This part closes the front of a small robot vehicle's aluminium tub above its door. It also carries two lamps, a camera and the front bumper. Heights are from the ground, widths from the centre plane.

- It joins permanently and watertight to the flanks (inner faces at ±143 mm), the deck frame (underside at 268) and the door jambs (tops at 184, from ±108 to ±143).
- Between the jambs the door opening reaches up to 196.
- Lamps and camera sit in three bezels at 0 and ±104, height 251. Each has a 22 mm barrel, a 40 mm face and three M3 screws on a 31 mm circle, put in from outside.
- Two bumper brackets, each 12 mm wide and 50 high, stand at ±131. Each has M5 threads at heights 195 and 223, reached from inside.
- The bumper may be pushed with 510 N, shared by both brackets.
- Outdoor use; 12 a year.

The plate has to be welded to aluminium all round, except over the door, and keep rain out, so I choose 3 mm 5052-H32 sheet, which welds well. It is laser-cut to 286 x 84 mm, with a notch 216 wide and 12 high for the door, and is coated with the finished tub. Before that, two seams are ground flush on the outside, so that bezels and brackets sit flat: the bezels' faces reach up to 271, 3 mm past the seam under the deck frame, and the brackets' feet end on the jambs' seam at 184.

Each bracket takes 255 N about 12 mm from the welded edge. Over the bracket's 50 mm height that bends the sheet with 255 x 12 / (50 x 3² / 6) = 41 MPa, which even metal softened by the weld can bear. The M5 holes are plain, because the threads are in the brackets.

The three ports are 22.3 mm holes. Their M3 threads are tapped straight into the sheet: 3 mm is six turns, enough for a bezel, and no nuts are needed behind. One screw of each three points down. Pointing up, its centre would lie only 1.5 mm from the plate's top edge.

The model, in build123d:

```python
"""Nose plate."""

from functools import cache
from math import cos, radians, sin, tan
from build123d import *

CLEARANCE = {2.5: 2.9, 3: 3.4, 4: 4.5, 5: 5.5, 6: 6.6}
COUNTERBORE = {2.5: 5, 3: 6, 4: 8, 5: 10, 6: 11}
TUB_X = 273
TUB_Y = 148
TUB_TOP = 278
HULL_T = 3
SIDE_T = 5
FRAME_T = 10
INNER_Y = TUB_Y - SIDE_T
FRAME_Z = TUB_TOP - FRAME_T
JAMB_TOP = 184
DOOR_Y = 108
DOOR_TOP = 196
PORT_Z = 251
PORT_YS = (-104, 0, 104)
BUMPER_Z = 209
BRACKET_Y = 131
BRACKET_HOLE = 14


def polar(r, angle, centre=(0, 0)):
    return centre[0] + r * cos(radians(angle)), centre[1] + r * sin(radians(angle))


def circle_of(d, count, start=0):
    return [polar(d / 2, start + 360 * k / count) for k in range(count)]


def mirrored(*points):
    """The points and their twins across x = 0."""
    return [*points, *((-p[0], *p[1:]) for p in reversed(points) if p[0])]


def at(x, y, z, way=(0, 0, 1)):
    """A place on a face, with +z pointing out of it."""
    return Plane((x, y, z), z_dir=way).location


def on(points, z, way=1):
    return [Pos(x, y, z) * Rot(0 if way > 0 else 180, 0, 0) for x, y in points]


def within(frame, places):
    return [frame * p for p in places]


def joined_up(corners):
    """A face from corners that are single points, or arcs of three points."""
    edges = [Edge.make_three_point_arc(*c) for c in corners if len(c) == 3]
    edges += [Edge.make_line(a[-1], b[0]) for a, b in zip(corners, corners[1:] + corners[:1]) if (Vector(a[-1]) - Vector(b[0])).length > 1e-6]
    return Face(Wire(edges))


def poly(*points):
    """A polygon; a third number rounds that corner."""
    corners = []
    for before, p, after in zip(points[-1:] + points[:-1], points, points[1:] + points[:1]):
        here, r = Vector(p[:2]), p[2] if len(p) > 2 else 0
        a, b = (Vector(before[:2]) - here).normalized(), (Vector(after[:2]) - here).normalized()
        half = radians(a.get_angle(b)) / 2
        corners.append([here + a * (r / tan(half)), here + (a + b).normalized() * (r / sin(half) - r), here + b * (r / tan(half))] if r else [here])
    return joined_up(corners)


def pad(outlines, z0, z1, plane=Plane.XY, mode=Mode.ADD):
    with BuildSketch(plane.offset(min(z0, z1))) as sketch:
        for outline in outlines if isinstance(outlines, list) else [outlines]:
            add(outline)
    extrude(sketch.sketch, abs(z1 - z0), dir=plane.z_dir, mode=mode)


def spun(*profile):
    """A solid of revolution about z from corners (diameter, z); a third number chamfers that corner."""
    points = []
    for before, p, after in zip(profile[-1:] + profile[:-1], profile, profile[1:] + profile[:1]):
        here = Vector(p[0] / 2, 0, p[1])
        points += [here + (Vector(q[0] / 2, 0, q[1]) - here).normalized() * p[2] for q in (before, after)] if len(p) > 2 else [here]
    return Solid.revolve(Face(Wire.make_polygon(points)), 360, Axis.Z)


def turn(*profile, places=(Location(),), mode=Mode.ADD):
    with Locations(*places):
        add(spun(*profile), mode=mode)


def sink(places, *steps):
    """Round holes from corners (diameter, depth)."""
    turn((0, -steps[0][1]), *((d, -z) for d, z in steps if d), (0, -steps[-1][1]), places=places, mode=Mode.SUBTRACT)


def drilled(places, d, depth, point=0, above=0):
    sink(places, (d, -above), (d, depth), *[(0, depth + d / 2 * point)] * bool(point))


def tapped_through(places, m, depth, above=0):
    drilled(places, m, depth, above=above)


def cleared(places, m, depth, sunk=0, above=0):
    """Clearance holes, counterbored by sunk."""
    head = [(COUNTERBORE[m], -above), (COUNTERBORE[m], sunk), (CLEARANCE[m], sunk)] if sunk else [(CLEARANCE[m], -above)]
    sink(places, *head, (CLEARANCE[m], depth))


UPRIGHT = Rot(90, 0, 0)  # y up, z toward the robot's left flank
NOSE = Pos(-TUB_X, 0, 0) * Rot(0, 0, -90) * UPRIGHT
PANEL_HOLE = 22.3  # IEC 60947
PORTS = [Pos(-TUB_X, y, PORT_Z) * Rot(0, -90, 0) for y in PORT_YS]
PORT_SCREWS = circle_of(31, 3, 180)
BRACKET_HOLES = [at(-TUB_X, y * BRACKET_Y, BUMPER_Z + z * BRACKET_HOLE, (-1, 0, 0)) for y in (-1, 1) for z in (-1, 1)]


def lintel_outline():
    return poly(*mirrored((DOOR_Y, DOOR_TOP), (DOOR_Y, JAMB_TOP), (INNER_Y, JAMB_TOP), (INNER_Y, FRAME_Z)))


@cache
def make_nose_plate():
    """Welded in above the door. Drawn lying flat: x runs across from the centre plane, y is the height from the ground, and the outer face is z = 0."""
    lying = lambda places: within(NOSE.inverse(), places)
    with BuildPart() as plate:
        pad(lintel_outline(), -HULL_T, 0)
        drilled(lying(PORTS), PANEL_HOLE, HULL_T)
        tapped_through(lying([port * p for port in PORTS for p in on(PORT_SCREWS, 0)]), 3, HULL_T)
        cleared(lying(BRACKET_HOLES), 5, HULL_T)
    return plate.part


result = make_nose_plate()
```
